Two lenses in a laser cutting head each need a retainer, and one design is to fit both: 800 a year.

Each lens is 30 mm across, with a flat back, a 4 mm edge and a domed front. One dome has a radius of 33.75 mm, the other 90 mm. The flat back rests on a seat with a 22 mm opening for the beam. From that seat, the lens pocket is 30.1 mm wide up to 4 mm, then 33 mm wide up to 6 mm, then threaded M34 × 1 up to at least 16 mm, where the room ends. The retainer presses on the dome and must not shade the beam, chip the glass or come out by itself. Lenses get changed on a clean bench. Stray laser light may strike it.

A threaded ring gives even pressure all round and comes out for a lens change. It is turned from 6061 aluminium, which is softer than the silica, and anodised dark to take up stray light.

The bore is 26 mm, well outside the 22 mm beam opening. Its lower edge has a 0.5 mm chamfer, so the ring touches either dome on a circle of about 27 mm, near the rim. The steeper lens lifts it to 4.7 mm above the seat, the flatter one to 4.24 mm, and both suit the same ring.

A plain nose, 32 mm across and 3 mm long, passes the 33 mm neck below the thread. Above it 5 mm of M34 × 1 gives five turns. The ring is 8 mm tall and ends below 13 mm, within the room.

Two 1.5 mm holes on a 29.5 mm circle, about midway between the bore and the root of the thread, take a pin spanner. Once tightened on the glass, the fine thread holds by friction, but only while the head is cool. Aluminium grows more than silica: 20 degrees of warming open about 0.002 mm over the 4.7 mm of glass, which can use up the whole squeeze of a hand-tight ring. So each time the ring is fitted, a small dot of low-outgassing epoxy locks its upper edge to the thread above, clear of the glass, and cures before the head is closed. The spanner breaks it at the next lens change.

CAD program (OpenSCAD, mm):

```openscad
// Lens ring. z = 0 is the end of its nose, which lies 4.7 or 4.24 above the lens seat; z points away from the glass.

$fn = 96;
eps = 0.01;

edge = 0.5;

RING_THREAD = 34;
nose_d = RING_THREAD - 2;
thread_z = 3;  // where the thread begins
end = 8;
bore_d = 26;

// spanner holes
spanner_circle = 29.5;
spanner_d = 1.5;
spanner_depth = 3;


// A half section through z, with a chamfer on each square edge that stands out.
module half_section() {
    nose = nose_d / 2;
    thread = RING_THREAD / 2;
    bore = bore_d / 2;

    polygon([
        [nose - edge, 0],
        [nose, edge],
        [nose, thread_z],
        [thread - edge, thread_z],
        [thread, thread_z + edge],
        [thread, end - edge],
        [thread - edge, end],
        [bore + edge, end],
        [bore, end - edge],
        [bore, edge],
        [bore + edge, 0]
    ]);
}

// A drilled hole that goes down from z = 0, with the cone of the drill's point.
module drill(d, depth) {
    r = d / 2;

    rotate_extrude()
        polygon([
            [0, -depth - r * tan(20)],
            [r, -depth],
            [r, eps],
            [0, eps]
        ]);
}


difference() {
    rotate_extrude() half_section();

    for (angle = [0, 180])
        rotate([0, 0, angle])
            translate([spanner_circle / 2, 0, end])
                drill(spanner_d, spanner_depth);
}
```
